Please design the motor-side half of a reducer's turning output. Measure depth from its front face, which rests on two posts of the other half.

The posts span radii 23 to 50 about ±y. They are tapped M12 at x = ±15, y = ±36, and have 8 mm pin holes at y = 43 and -41. A bearing inner ring, 115 bore, fills depth 0 to 12.5, with a 2 mm spacer of 125 outside diameter behind it. At x = ±36 sit two bearing cups, 40 x 11, backed at depth 14.05, each followed by a shim of up to 1.8 and a 40 x 1.75 internal circlip. A 22.5 mm pinion passes through the middle at fitting.

The motor's parts start at depth 21.5. In a shock this half passes 1,029 N m to the posts, and each cup sees 19 kN. It must come off again for service. Yearly need: 20,000.

The cups leave only 1.5 mm of wall to the bearing seat, so this is a 42CrMo4 forging, turned, bored and then ground while pinned to its partner.

It is 20.5 deep, 1 short of the motor's parts. The rear rim is 126 across and backs the spacer at depth 14.5. The cup seats are 39.98, a press fit, because the torque passes through them. A 1.85 wide groove takes each circlip.

The four M12 heads are sunk 13 deep, which hides them and leaves 7.5 mm of steel under each. The 26 mm middle bore passes the pinion with 1.75 all round.

For service, two M6 threads at y = ±29 stand over the posts, so screws there jack the flange off. Two round notches in the rim let a puller's claws under the spacer and the bearing ring.

CAD program (CadQuery, mm):

```python
"""Hold flange. z = 0 is the plane midway between the reducer's two cycloid discs, which turn inside its pin ring; the front face is at z = -11.5, and depth runs from there toward -z."""

import cadquery as cq

OUTPUT_Z = 44
REAR_Z = OUTPUT_Z - 76
LEAD_IN, SMALL_EDGE, ROOT_R = 0.5, 0.3, 0.4
MAIN_PRESS = 0.03
DOWEL_PRESS = 0.02
CUP_PRESS = 0.02  # the middle of N6: the cups pass the whole torque to the carrier and must not shift
RING_Z = 11  # half the width of the pin ring
CENTRE_BORE = 26
MODULE = 1.5
GEAR_TEETH = 36
PINION_TEETH = 12
CRANK_X = MODULE * (GEAR_TEETH + PINION_TEETH) / 2
MAIN_BORE = 115
MAIN_W = 13
SHOULDER_Z = RING_Z + MAIN_W
SHOULDER_D = 126  # on both carrier halves
SPACER_T = 2
NOTCH_D, NOTCH_Y = 20, 68  # let a puller's claws under the spacer and the rear inner ring
OUTPUT_EDGE = 1
PLATE_Z = RING_Z + 0.5  # the faces of both carrier halves toward the discs
SCREW_X, SCREW_Y = 15, 36
SCREW_HOLE_D, SCREW_SINK_D, SCREW_SINK_DEPTH = 13.5, 20, 13
DOWEL_D = 8
DOWEL_YS = 43, -41  # unequal, so that the hold flange goes on only as it was ground with its carrier
JACK_D = 6
JACK_Y = 29
CUP_D = 40
TAPER_W = 13.25
CUP_SEAT_D = CUP_D - CUP_PRESS
WASHER_T = 1.3
SHIM_T = 1.7
CONE_Z = RING_Z + WASHER_T
CUP_BACK_Z = CONE_Z + TAPER_W
CUP_CLIP_Z = CUP_BACK_Z + SHIM_T
CUP_CLIP_T, CUP_GROOVE_D, CUP_GROOVE_W = 1.75, 42.5, 1.85  # DIN 472 40 x 1.75
CUP_GROOVE_Z = CUP_CLIP_Z + CUP_CLIP_T - CUP_GROOVE_W / 2
SIDES = (1, -1)
CRANK_SPOTS = [(side * CRANK_X, 0) for side in SIDES]
SCREW_SPOTS = [(across * SCREW_X, side * SCREW_Y) for side in SIDES for across in SIDES]
DOWEL_SPOTS = [(0, y) for y in DOWEL_YS]
JACK_SPOTS = [(0, side * JACK_Y) for side in SIDES]
NOTCH_SPOTS = [(0, side * NOTCH_Y) for side in SIDES]


def turned(*corners):
    """A round piece whose half section runs through corners (diameter, z)."""
    return (
        cq.Workplane("XZ")
        .polyline([(d / 2, z) for d, z in corners])
        .close()
        .revolve(360, (0, 0, 0), (0, 1, 0))
    )


def through_hole(d, low, high, edge):
    """A bore with a lead-in at both mouths."""
    return turned((0, low), (d + 2 * edge, low), (d, low + edge), (d, high - edge), (d + 2 * edge, high), (0, high))


def rear_cup_bore():
    """The seat of a 30203 cup with its circlip groove."""
    groove = cq.Workplane(origin=(0, 0, -CUP_GROOVE_Z)).cylinder(CUP_GROOVE_W, CUP_GROOVE_D / 2)
    return through_hole(CUP_SEAT_D, REAR_Z, -PLATE_Z, SMALL_EDGE).union(groove)


def at_spots(tool, spots):
    return cq.Workplane("XY").pushPoints(spots).eachpoint(lambda loc: tool.val().moved(loc))


seat, shoulder_z = MAIN_BORE + MAIN_PRESS, -SHOULDER_Z - SPACER_T
flange = (
    turned(
        (CENTRE_BORE, REAR_Z), (SHOULDER_D, REAR_Z), (SHOULDER_D, shoulder_z), (seat, shoulder_z),
        (seat, -PLATE_Z), (CENTRE_BORE, -PLATE_Z))
    .edges(cq.selectors.RadiusNthSelector(1)).edges("<Z").fillet(ROOT_R)
    .faces("<Z").edges().chamfer(OUTPUT_EDGE)
    .faces(">Z").edges().chamfer(LEAD_IN)
)
flange = flange.cut(at_spots(rear_cup_bore(), CRANK_SPOTS))
flange = (
    flange.faces("<Z").workplane(origin=(0, 0, REAR_Z))
    .pushPoints(SCREW_SPOTS)
    .cboreHole(SCREW_HOLE_D, SCREW_SINK_D, SCREW_SINK_DEPTH)
    .faces("<Z").edges(cq.selectors.RadiusNthSelector(0)).chamfer(SMALL_EDGE)
)
flange = flange.cut(at_spots(through_hole(DOWEL_D - DOWEL_PRESS, REAR_Z, -PLATE_Z, LEAD_IN), DOWEL_SPOTS))
flange = flange.cut(at_spots(through_hole(JACK_D, REAR_Z, -PLATE_Z, SMALL_EDGE), JACK_SPOTS))
notches = (
    cq.Workplane("XY", origin=(0, 0, REAR_Z))
    .pushPoints(NOTCH_SPOTS)
    .circle(NOTCH_D / 2)
    .extrude(shoulder_z - REAR_Z)
)

result = flange.cut(notches)
```
